- Forms one long side of a powder hopper; the opposite side mirrors it about the centre plane. Datum: centre plane and top of the hopper's base flange.
- Powder leaves through a row of 14 mm ports on the centre plane.
- A flat shutter, 23.6 mm wide and 2 mm thick, slides on the flange along the ports and needs guiding sideways.
- End plates close the hopper, 280 mm apart inside.
- Capacity between both sides: at least 17 litres, filled up to 20 litres of copper powder (105 kg).
- The powder has to run down by itself.
- Room: 110 mm from the centre plane, 589 mm above the flange.
- Used in vacuum, wiped clean between alloys.
- Yearly need: 48.

One folded sheet can guide the shutter, feed the powder and hold the volume. The lowest 14 mm stands upright with its inner face 12 mm from the centre plane, which leaves the shutter 0.2 mm on each side. Above that the wall leans out at about 51° to the horizontal so that powder slides, up to 100 mm from the centre. From there it rises straight to 419 mm. Both sides together hold 19.8 litres. The sheet is 2 mm 304, bare, because it sits in vacuum and is wiped clean. Two bends, no holes and straight ends 280 mm apart make it a quick job for laser and press brake.

CAD program (OpenSCAD, mm):

```openscad
// Hopper wall. x = 0 is the hopper's centre plane; z = 0 is the axis of the dosing roller below it, 41 mm under the top of the base flange.

$fn = 96;

SHEET = 2;

DOSER_HALF = 35;
HOPPER_Y = 140;
HOPPER_FLANGE_T = 6;
HOPPER_WALL = [[14, DOSER_HALF + HOPPER_FLANGE_T], [14, 55], [100, 160], [100, 460]];  // x, z of its outside: 20 litres

function unit(v) = v / norm(v);

// Points of the arc of radius r that rounds the corner p between its neighbours.
function arc(before, p, after, r) =
    let (
        a = unit(before - p),
        b = unit(after - p),
        half = acos(a * b) / 2,
        centre = p + unit(a + b) * r / sin(half),
        start = p + a * r / tan(half) - centre,
        from = atan2(start.y, start.x),
        sweep = (180 - 2 * half) * sign(cross(p - before, after - p)),
        steps = ceil(abs(sweep) * $fn / 360)
    )
    [for (i = [0 : steps]) centre + r * [cos(from + sweep * i / steps), sin(from + sweep * i / steps)]];

// Closed outline through [point, corner radius].
function rounded(points) =
    let (n = len(points))
    [for (k = [0 : n - 1])
        let (p = points[k][0], r = points[k][1])
        each r == 0 ? [p] : arc(points[(k + n - 1) % n][0], p, points[(k + 1) % n][0], r)];

// Section of a bent sheet: the metal lies left of the line through points. A bend's outside radius is two thicknesses.
module folded(points, t = SHEET) {
    last = len(points) - 1;
    r = 2 * t;
    lefts = [for (i = [0 : last - 1]) let (d = unit(points[i + 1] - points[i])) [-d.y, d.x]];
    near = [for (i = [0 : last])
        let (turn = i == 0 || i == last ? 0 : cross(lefts[i - 1], lefts[i]))
        [points[i], turn == 0 ? 0 : turn > 0 ? r : r - t]];
    far = [for (i = [last : -1 : 0])
        let (
            a = lefts[max(i - 1, 0)],
            b = lefts[min(i, last - 1)],
            turn = i == 0 || i == last ? 0 : cross(a, b)
        )
        [points[i] + (a + b) * t / (1 + a * b), turn == 0 ? 0 : turn > 0 ? r - t : r]];
    polygon(rounded(concat(near, far)));
}

module wall() {
    rotate([90, 0, 0])
        linear_extrude(height = 2 * HOPPER_Y, center = true)
            folded(HOPPER_WALL);
}

wall();
```
